A small steering servo is open at its lower end, where the motor's tail and wires lie. This part closes it. Heights are from the servo's base and x from its output axis, in mm.

- The case above ends at height 1.8, 36.26 x 15.06 outside, centred at x 6.2, with 1 mm walls. Inside, a post of 1.8 radius round each screw fills the corner.
- Four 1.4 screws on a 33 x 12 pattern clamp the case through this part. Their heads are 2.5 across and 0.9 high, seat at height 1.0, and must not stand out.
- The motor, 12 wide, spans x 9.25 to 19.25 from height 2.2 up; its 5 mm tail reaches down to 1.2.
- Two 0.85 wires run lengthwise, centred at height 1.7.
- A soft lead boot sits in a notch in the end wall nearest the output, and reaches down to 1.25 inside. The notch is open below, and this part's edge closes it.
- It must locate itself sideways and keep out dust.

Make 200,000 a year.

The motor's tail leaves only 1.2 mm above the base, so the floor is 1 mm thick and the tail clears it by 0.2 mm. Round the tray the edge rises to the seam at 1.8 mm.

Three lips, 0.8 mm thick and 0.8 mm high, step into the case with 0.1 mm of room and make dust turn a corner. The two side lips stop where the motor begins, because their inner faces would run into its 12 mm can. The boot's end has no lip, which leaves the boot its room. There and beside the motor dust has no corner to turn: only flat faces, 0.9 mm wide and held together by the screws, keep it out.

Each corner is cut back 1 mm for a screw head, which then stays 0.1 mm inside the base and bears on 0.8 mm of material. I mould it in PA6 with 30% glass for stiffness under those heads. The gate is in a dimple in the base, so the servo still lies flat.

CAD program (FreeCAD, mm):

```python
"""Bottom cover."""

import math
import FreeCAD as App
import Part
from FreeCAD import Vector

DRAFT = 0.5
CASE_L, CASE_W, CASE_R = 36, 14.8, 1  # at the upper seam
CASE_X = 6.2  # middle of the case, from the output axis
LOWER_SEAM = 1.8
UPPER_SEAM = 16.6
BASE_R = 0.5
SEAM_BREAK = 0.1
DIMPLE_D, DIMPLE_DEPTH, PIP_D = 2, 0.25, 0.8  # round the gates
SCREW_L, SCREW_W = 33, 12  # pattern of the case screws
SCREW_SEAT_Z, CORNER_R = 1, 1.45
WALL = 1
FLOOR_T = 1
RIB_T = 0.9
LIP_T = 0.8
LIP_H = 0.8
FIT = 0.1
POST_R = 1.8
SCREW_CLEAR_D = 1.6
LEAD_IN = 0.3
INSIDE_R = 0.25
RUN = 0.2
STAGE_1 = (0.2, 9, 55, 0.45, -0.45, 0.025)  # the motor's gears: module, teeth of pinion and wheel, their profile shifts, thinning for backlash
MIDDLE_X = 7.85  # axis of the wheel that the motor drives, from the output axis
MOTOR_X = MIDDLE_X + STAGE_1[0] * (STAGE_1[1] + STAGE_1[2]) / 2
MOTOR_FLATS = 10
LEAN = math.tan(math.radians(DRAFT))
FLARE = (UPPER_SEAM - LOWER_SEAM) * LEAN  # the middle case is so much larger, a side, at its open end
CORNERS = [(CASE_X + i * SCREW_L / 2, j * SCREW_W / 2) for i in (-1, 1) for j in (-1, 1)]
UP = Vector(0, 0, 1)


def rounded_rectangle(x, y, z, length, width, radius):
    """A face centred on x, y at height z."""
    a, b = length / 2 - radius, width / 2 - radius
    centres = [(x + a, y + b), (x - a, y + b), (x - a, y - b), (x + a, y - b)]
    arcs = [Part.makeCircle(radius, Vector(cx, cy, z), UP, 90 * i, 90 * i + 90) for i, (cx, cy) in enumerate(centres)]
    edges = []
    for i, arc in enumerate(arcs):
        following = arcs[(i + 1) % 4]
        edges.append(arc)
        edges.append(Part.makeLine(arc.valueAt(arc.LastParameter), following.valueAt(following.FirstParameter)))
    return Part.Face(Part.Wire(edges))


def case_outline(z, grow=0.0, corner=0.0):
    """The case in plan, grown by so much a side; corner clears that radius round each screw, out to the walls."""
    outline = rounded_rectangle(CASE_X, 0, z, CASE_L + 2 * grow, CASE_W + 2 * grow, max(CASE_R + grow, LEAD_IN))
    if corner:
        outline = outline.cut(corner_outline(z, corner)).Faces[0]
    return outline


def corner_outline(z, radius):
    """The four corners of the case, each rounded about its screw."""
    return Part.makeCompound([
        rounded_rectangle(CASE_X + i * (SCREW_L / 2 + radius), j * (SCREW_W / 2 + radius), z, 4 * radius, 4 * radius, radius)
        for i in (-1, 1) for j in (-1, 1)
    ])


def edges_at(shape, z):
    """The edges that lie at height z."""
    return [e for e in shape.Edges if abs(e.BoundBox.ZMin - z) < 0.001 and abs(e.BoundBox.ZMax - z) < 0.001]


def dimple(d=DIMPLE_D, depth=DIMPLE_DEPTH, pip_d=PIP_D):
    """The hollow round a pin gate, below z = 0, with the gate's pip left in it."""
    points = [(pip_d / 2, 0), (pip_d / 2, -depth), (d / 2 - depth, -depth), (d / 2, 0), (pip_d / 2, 0)]
    section = Part.Face(Part.makePolygon([Vector(r, 0, z) for r, z in points]))
    return section.revolve(Vector(0, 0, 0), UP, 360)


def block(x, y, length, width, height):
    """A block on the floor, centred on x, y."""
    return Part.makeBox(length, width, height, Vector(x - length / 2, y - width / 2, FLOOR_T))


inner_y, inner_x = CASE_W / 2 + FLARE - WALL, CASE_X + CASE_L / 2 + FLARE - WALL

base = case_outline(0, FLARE - LOWER_SEAM * LEAN)
seam = case_outline(LOWER_SEAM, FLARE)
cover = Part.makeLoft([base.OuterWire, seam.OuterWire], True, True)
cover = cover.makeFillet(BASE_R, edges_at(cover, 0))
cover = cover.makeChamfer(SEAM_BREAK, edges_at(cover, LOWER_SEAM))

# corners relieved for the screw heads, and the gate dimple
cover = cover.cut(corner_outline(0, CORNER_R).extrude(Vector(0, 0, SCREW_SEAT_Z)))
for x, y in CORNERS:
    cover = cover.cut(Part.makeCylinder(SCREW_CLEAR_D / 2, LOWER_SEAM, Vector(x, y, 0)))
gate = App.Placement(Vector(CASE_X, 0, 0), App.Rotation(Vector(1, 0, 0), 180))
cover = cover.cut(dimple().transformed(gate.toMatrix()))

# tray
tray = case_outline(FLOOR_T, FLARE - WALL, CORNER_R + RIB_T).extrude(Vector(0, 0, LOWER_SEAM - FLOOR_T))
tray = tray.makeFillet(INSIDE_R, edges_at(tray, FLOOR_T))
cover = cover.cut(tray)

# three lips locate it in the middle case
start, end = CORNERS[0][0] + POST_R + 2 * FIT, MOTOR_X - MOTOR_FLATS / 2
lip_y = inner_y - FIT - LIP_T / 2
lips = [
    ((start + end) / 2, -lip_y, end - start, LIP_T),
    ((start + end) / 2, lip_y, end - start, LIP_T),
    (inner_x - FIT - LIP_T / 2, 0, LIP_T, SCREW_W - 2 * POST_R - WALL),
]
added = []
for x, y, length, width in lips:
    lip = block(x, y, length, width, LOWER_SEAM + LIP_H - FLOOR_T)
    added.append(lip.makeChamfer(RUN, edges_at(lip, LOWER_SEAM + LIP_H)))
    added.append(block(x, y, length + 4 * FIT, width + 4 * FIT, LOWER_SEAM - FLOOR_T))

result = cover.multiFuse(added).removeSplitter()
Part.show(result)
```
